When a delivery robot rides in a van, its 4.5 kg battery can jump with 90 N, and this part keeps it down. The pack is 160 mm wide and rises through a steel plate, its top 51.6 mm above the plate; a foam pad 140 × 28 × 10 mm goes on it and should be squeezed to 7 mm. The plate's opening ends 86.4 mm to each side of the pack's middle, with M4 threads at ±96 mm, and leads run 100 mm above the plate. Make 2,000 a year for dry indoor use.

A hat of bent sheet spans the pack and lands on the plate at both sides. Its underside is 58.55 mm up: the pack's 51.55 plus 7 mm of squeezed foam. The legs stand 167.8 mm apart inside, which leaves 3.9 mm beside the pack.

DC01 of 1.9 mm, 30 mm wide, carries the whole pad with 1 mm to spare at each edge. Taking the legs as hinged, 90 N spread over 140 mm of a 170 mm span gives 2.25 N m, and 2,250/18 = 125 MPa. That stays below the steel's yield, and the bent corners help further.

The blank is laser cut with a 4.5 mm hole in each foot, folded four times at 2 mm inside radius, and zinc plated.

The part in OpenSCAD (millimetres):

```openscad
// Battery strap.

$fn = 96;

THIN = 1.9;
SLAB = 6.35;
BEND_R = 2;       // inside radius of a bend in THIN sheet
CLEAR_4 = 4.5;    // clearance hole for M4
PLATE_Z = 70;
PLATE_TOP = PLATE_Z + SLAB;
BATTERY = [160, 204, 96];
TRAY_Z = 30;
TRAY_SCREW_X = 96;
PAD_T = 7;

TRAY_HALF = BATTERY[0] / 2 + 2.5 + THIN;
BATTERY_Z = TRAY_Z + THIN;
STRAP_RISE = BATTERY_Z + BATTERY[2] + PAD_T - PLATE_TOP;

rise = STRAP_RISE;
wide = TRAY_SCREW_X + 8;
half = TRAY_HALF - 0.5;
depth = 30;

// Points on an arc about c, from angle a to angle b.
function arc(c, r, a, b, n = $fn / 4) =
    [for (i = [0 : n]) c + r * [cos(a + (b - a) * i / n), sin(a + (b - a) * i / n)]];

// The section of the bent sheet, with x across and y up.
module section() {
    top_bend = [half - BEND_R, rise - BEND_R];
    foot_bend = [half + THIN + BEND_R, THIN + BEND_R];

    right = concat(
        // along the lower face, out to the end of the foot
        arc(top_bend, BEND_R, 90, 0),
        arc(foot_bend, BEND_R + THIN, 180, 270),
        [[wide, 0], [wide, THIN]],
        // and back along the upper face
        arc(foot_bend, BEND_R, 270, 180),
        arc(top_bend, BEND_R + THIN, 0, 90)
    );
    left = [for (i = [len(right) - 1 : -1 : 0]) [-right[i][0], right[i][1]]];

    polygon(concat(right, left));
}

// Cutters for the screw holes in both feet.
module holes(d, reach = 5) {
    for (side = [1, -1])
        translate([side * TRAY_SCREW_X, 0, 0])
            cylinder(d = d, h = 2 * reach, center = true);
}

module strap() {
    difference() {
        rotate([90, 0, 0])
            linear_extrude(height = depth, center = true)
                section();
        holes(CLEAR_4);
    }
}

strap();
```
